- Holds two infrared receivers that look for a beacon, both facing straight ahead with nothing in front of their windows.
- Datum: the shoulder of the stem that carries it, on the vertical turning axis; x ahead.
- Stem: 15 mm shoulder, with a 10 mm spigot rising 16 mm, to be glued.
- Wide receiver: 35.8 mm across for 14 mm, then a 20 mm dome to 20 mm overall. Narrow receiver: 9.8 mm across, 18 mm long. Both are glued in, with 1.2 mm leads from their backs that must leave together at the rear.
- The head pans 90° each way. Software is to keep a moving arm 75 mm from the axis, so stay within 60 mm of it.
- Low sun and dry dust.
- One a year.

Two pockets and two crossing lead ways in one small body would take several milled pieces. Printed from PA12 powder they are one piece, with no supports to clear away and no mould.

The wide receiver sits in a 46 mm barrel, 64 mm above the shoulder, in a 36.3 mm bore that is 22 mm deep. The narrow one sits below it, at 31 mm, in a 17 mm snout that reaches 42 mm ahead. Its 10.3 mm bore is 24 mm deep, so the last 6 mm stand ahead of the window as a hood. That shades it wholly only from sun more than 60° off its axis (atan 10.3/6); at 20° it covers just the top 2 mm. Low sun ahead therefore shines into both receivers. A hood of 28.3 mm (10.3 / tan 20°) would shade the narrow one at 20°, but none can stop a sun close above the beacon, or shade the wide one without narrowing its view: software must not trust a bearing taken toward a low sun. Walls are 4.85 and 3.35 mm.

A 5 mm hole runs from the snout straight out at the back. A second one drops into it from the barrel, so both leads leave together, and loose powder can be blown out. The neck tapers to 20 mm square at the stem, with a 10.5 mm bore for spigot and glue. Powder printing is good to about 0.3 mm, so with only 0.2 mm of play receivers and spigot might not go in. All three bores therefore have 0.5 mm, which leaves 0.2 mm in the tightest print and 0.8 mm in the loosest. The glue is a gap-filling epoxy; while it sets, each receiver is held against the floor of its bore, and the head against the stem's shoulder, so that they sit square.

The model, in build123d:

```python
"""Detector head. A round eye for the wide infrared receiver and a snout for the narrow one, on a tapered neck. The stem's shoulder lies at z = 262."""

import math
from build123d import *

UP = (0, 0, 1)
AHEAD = (1, 0, 0)
BACK = (-1, 0, 0)
STEM_D = 11
STEM_TOP = 278
HEAD_Z = 262
EYE_Z = 326
EYE_D = 46
NOSE_Z = 293
NOSE_D = 17
NOSE_X = 42
PRINT_PLAY = 0.5  # what a bore is over the piece glued into it; the print may take 0.3 of it


def outline(*corners):
    """A face through (u, v) corners; a third number rounds the corner by that radius, or chamfers it if negative."""
    spots, edges = [], []
    for before, here, after in zip(corners[-1:] + corners[:-1], corners, corners[1:] + corners[:1]):
        p, size = Vector(*here[:2]), here[2] if len(here) > 2 else 0
        a, b = (Vector(*before[:2]) - p).normalized(), (Vector(*after[:2]) - p).normalized()
        half = math.radians(a.get_angle(b)) / 2
        back = size / math.tan(half) if size > 0 else -size
        spots.append((p + a * back, p + (a + b).normalized() * (size / math.sin(half) - size) if size > 0 else None, p + b * back))
    for (start, middle, end), following in zip(spots, spots[1:] + spots[:1]):
        if (end - start).length > 1e-6:
            edges.append(Edge.make_line(start, end) if middle is None else Edge.make_three_point_arc(start, middle, end))
        if (following[0] - end).length > 1e-6:
            edges.append(Edge.make_line(end, following[0]))
    face = Face(Wire(edges))
    return face if face.normal_at().Z > 0 else -face


def half_section(*corners):
    """The half section of a round piece from (diameter, z) corners, ready to revolve about z."""
    return Plane.XZ * outline(*[(c[0] / 2, *c[1:]) for c in corners])


def drill(points, way, d, depth, blind=False, sink=0):
    """Holes from the points along the way; a blind one ends in the drill's point, and sink is a 90 degree countersink's diameter."""
    mouth = [(sink, 0), (d, (sink - d) / 2)] if sink else [(d, 0)]
    cutter = Solid.revolve(half_section((0, 0), *mouth, (d, depth), (0, depth + 0.3 * d * blind)), 360, Axis.Z)
    add([Plane(origin=p, z_dir=way) * cutter for p in points], mode=Mode.SUBTRACT)


with BuildPart() as part:
    with BuildSketch(Plane.XY.offset(HEAD_Z)):
        RectangleRounded(20, 20, 8)
    with BuildSketch(Plane.XY.offset(NOSE_Z - 11)):
        with Locations((1, 0)):
            RectangleRounded(36, 27, 8)
    loft()
    with BuildSketch(Plane.XY.offset(NOSE_Z - 11)):
        with Locations((1, 0)):
            RectangleRounded(36, 27, 8)
    extrude(amount=EYE_Z - NOSE_Z + 11)
    eye = half_section((0, -27), (28, -27, 6), (28, -18), (EYE_D, -18, 5), (EYE_D, 22, 3), (0, 22))
    revolve(Plane.YZ.shift_origin((0, 0, EYE_Z)) * eye, Axis((0, 0, EYE_Z), AHEAD))
    revolve(Plane.YZ.shift_origin((0, 0, NOSE_Z)) * half_section((0, 0), (NOSE_D, 0), (NOSE_D, NOSE_X, 3), (0, NOSE_X)), Axis((0, 0, NOSE_Z), AHEAD))
    drill([(22, 0, EYE_Z)], BACK, EYE_D - 10.2 + PRINT_PLAY, 22)
    drill([(22, 0, EYE_Z)], BACK, 20, 45)
    drill([(NOSE_X, 0, NOSE_Z)], BACK, 9.8 + PRINT_PLAY, 24)
    drill([(NOSE_X, 0, NOSE_Z)], BACK, 5, 2 * NOSE_X)  # the lead's way
    drill([(-10, 0, NOSE_Z)], UP, 5, EYE_Z - NOSE_Z)
    drill([(0, 0, HEAD_Z)], UP, STEM_D - 1 + PRINT_PLAY, STEM_TOP - HEAD_Z + 1)

result = part.part
```
